A cart's front axle beam rocks 2° each way on one horizontal pin, which we would like you to design. Distances run rearward from the front support plate's outer face.

Support plates are 25 mm thick, at 0 to 25 and 235 to 260, bored 80.2. The beam between them has two bronze bushes, bored 80.05, at 30 to 100 and 160 to 230. A 10 mm keeper plate lies on the outside of the front plate, with its lower edge 30.2 above the pin's axis; it must stop the pin from turning or leaving.

The pin goes in from the front, with the axle raised into place. Grease must reach the space between the bushes from the front end, through our usual M16 × 1.5 nipple.

The axle carries up to 156 kN. Floors are dusty. One per cart, 40 carts a year.

Each side passes up to 78 kN from the support plate to a bush. Their centres are 52.5 apart, so the pin bends with 4.1 kN m. At 79.92 diameter that is 82 MPa, and nearly 90 where the grease cross-hole weakens the section, comfortable for turned 42CrMo4. The bush pressure is 78,000 / (70 × 80) = 14 MPa, which suits slow rocking on greased bronze.

The diameter leaves 0.13 play in the bushes. The pin is 285 long: 20 projects in front for the keeper and 5 behind the rear plate. A 3 mm chamfer on the leading end helps it find the second bore.

A slot 10.4 wide and 10 deep in the front projection takes the keeper. Its flat floor prevents turning and its sides hold the pin endways, so no head or thread is needed there.

The front end is tapped for the nipple. A 14.5 bore leads to a 5 mm cross-hole, 106 behind the front plate's face, which opens into the space between the bushes.

The part in build123d (millimetres):

```python
"""Pivot pin; z runs rearward from its front end, 20 ahead of the front plate's outer face, and y points up."""

from build123d import *

PIVOT_D = 80
KEEPER_T = 10
KEEPER_DEPTH = 10
PIVOT_L, PIVOT_NOSE = 285, 20
NY = (0, -1, 0)
PZ = (0, 0, 1)
CUT = Mode.SUBTRACT


def outline(points, plane=Plane.XY):
    """A polygon; a third number rounds that corner."""
    with BuildSketch(plane) as sketch:
        with BuildLine():
            Polyline(*[p[:2] for p in points], close=True)
        make_face()
        for x, y, radius in (p for p in points if len(p) == 3):
            fillet(sketch.vertices().sort_by_distance((x, y, 0))[0], radius)
    return sketch.sketch


def turned(points):
    """A half section from (diameter, z); a third number chamfers that corner."""
    corners = [Vector(p[0] / 2, p[1]) for p in points]
    section = []
    for k, (point, corner) in enumerate(zip(points, corners)):
        neighbours = corners[k - 1], corners[(k + 1) % len(corners)]
        section += [corner + (n - corner).normalized() * point[2] for n in neighbours] if len(point) == 3 else [corner]
    return outline([(p.X, p.Y) for p in section], Plane.XZ)


def rod(start, way, diameter, length, mode=Mode.ADD):
    with Locations(Plane(start, z_dir=way)):
        Cylinder(diameter / 2, length, align=(Align.CENTER, Align.CENTER, Align.MIN), mode=mode)


def slab(size, z0, z1, centre=(0, 0), radius=0, mode=Mode.ADD):
    """A rectangular pad or pocket between two heights."""
    with BuildSketch(Plane.XY.offset(z0)) as sketch:
        with Locations(centre):
            RectangleRounded(*size, radius) if radius else Rectangle(*size)
    extrude(sketch.sketch, z1 - z0, mode=mode)


NIPPLE_THREAD_L, GREASE_AT = 12, 126
PIVOT_SECTION = [(0, 0), (PIVOT_D - 0.08, 0, 1), (PIVOT_D - 0.08, PIVOT_L, 3), (0, PIVOT_L)]

with BuildPart() as part:
    revolve(turned(PIVOT_SECTION), Axis.Z)
    slab((PIVOT_D, 2 * KEEPER_DEPTH), PIVOT_NOSE - KEEPER_T - 0.2, PIVOT_NOSE + 0.2, (0, PIVOT_D / 2), mode=CUT)
    rod((0, 0, 0), PZ, 16, NIPPLE_THREAD_L, CUT)  # grease nipple, and its passage to the room between the bushes
    rod((0, 0, 0), PZ, 14.5, GREASE_AT + 6, CUT)
    rod((0, 0, GREASE_AT), NY, 5, PIVOT_D / 2, CUT)

result = part.part
```
